- Eight of these stand round the seat of a bench tool and steer a reticle pod into place as it is lowered; 1,200 a year.
- Datum: the deck's top face and the centre of a round-ended slot in it, 44 × 10 mm and 3.3 mm deep.
- The pod's side runs parallel to the slot, 9 mm from its centreline. This face must hold its place within 0.1 mm.
- The deck's edge is 12 mm from the centreline on the other side.
- Two M4 screws come up through 4.5 mm holes, 12 mm either side of the slot's centre, and reach 9 mm above the slot's floor.
- Standard for the pod: height 16 to 29.97 mm, length at least 26.9 mm.
- Load: up to 50 N sideways at the top.
- Clean room, wiped with isopropanol; it must not scratch or shed, and no screw may show.

The screw holes have 0.5 mm of slack, so they cannot place the face within 0.1 mm. A tongue of 43.9 × 9.9 mm does that, with 0.05 mm of play to each side. It is 3 mm deep in a 3.3 mm slot, so the block rests on the deck.

The block is 70 × 18 × 25 mm. Being symmetrical, it fits either way round and one shape serves every place. The 6 mm radius on top leads the pod in and leaves 19 mm of upright face.

Acetal slides well against the pod and mills cleanly from bar; tongue and outline are cut in the same set-up. The threads start in the tongue and are blind, so the top stays closed. At 50 N on the top edge the screws pull 50 × 25 / 9 = 139 N together, or 70 N each, over 8.7 mm of thread.

CAD program (FreeCAD, mm):

```python
"""Guide."""

import FreeCAD as App
import Part
from FreeCAD import Vector

GUIDE_L = 70
GUIDE_W = 18
GUIDE_H = 25
GUIDE_R = 8
GUIDE_EDGE = 6
SLOT_L = 44
SLOT_W = 10
TONGUE_H = 3
TONGUE_PLAY = 0.1
GUIDE_THREAD, GUIDE_SCREW_SPACING = (4, 0.7, 11, 13), 24  # d, pitch, tapped, drilled
GUIDE_HOLES = [(-GUIDE_SCREW_SPACING / 2, 0), (GUIDE_SCREW_SPACING / 2, 0)]


def tapped_hole(thread, position):
    """The space of a tapped hole that goes up from position."""
    d, pitch, tapped, drilled = thread
    hole = Part.makeCylinder(d / 2, tapped, position)
    return hole.fuse(Part.makeCylinder((d - pitch) / 2, drilled, position))


def slot(length, width, height, z):
    """An upright slot-shaped block, length overall, with its low side at z."""
    r = width / 2
    x = length / 2 - r
    outline = Part.Wire([
        Part.makeLine(Vector(-x, -r, z), Vector(x, -r, z)),
        Part.Arc(Vector(x, -r, z), Vector(x + r, 0, z), Vector(x, r, z)).toShape(),
        Part.makeLine(Vector(x, r, z), Vector(-x, r, z)),
        Part.Arc(Vector(-x, r, z), Vector(-x - r, 0, z), Vector(-x, -r, z)).toShape(),
    ])
    return Part.Face(outline).extrude(Vector(0, 0, height))


guide = Part.makeBox(GUIDE_L, GUIDE_W, GUIDE_H, Vector(-GUIDE_L / 2, -GUIDE_W / 2, 0))
corners = [e for e in guide.Edges if abs(e.CenterOfMass.z - GUIDE_H / 2) < 0.01]
guide = guide.makeFillet(GUIDE_R, corners)
# The outer edges of the highest face
rim = [e for e in guide.Edges if e.CenterOfMass.z > GUIDE_H - 0.01]
guide = guide.makeFillet(GUIDE_EDGE, rim)

tongue = slot(SLOT_L - TONGUE_PLAY, SLOT_W - TONGUE_PLAY, TONGUE_H, -TONGUE_H)
guide = guide.fuse(tongue).removeSplitter()

for x, y in GUIDE_HOLES:
    guide = guide.cut(tapped_hole(GUIDE_THREAD, Vector(x, y, -TONGUE_H)))

result = guide.removeSplitter()
Part.show(result)
```
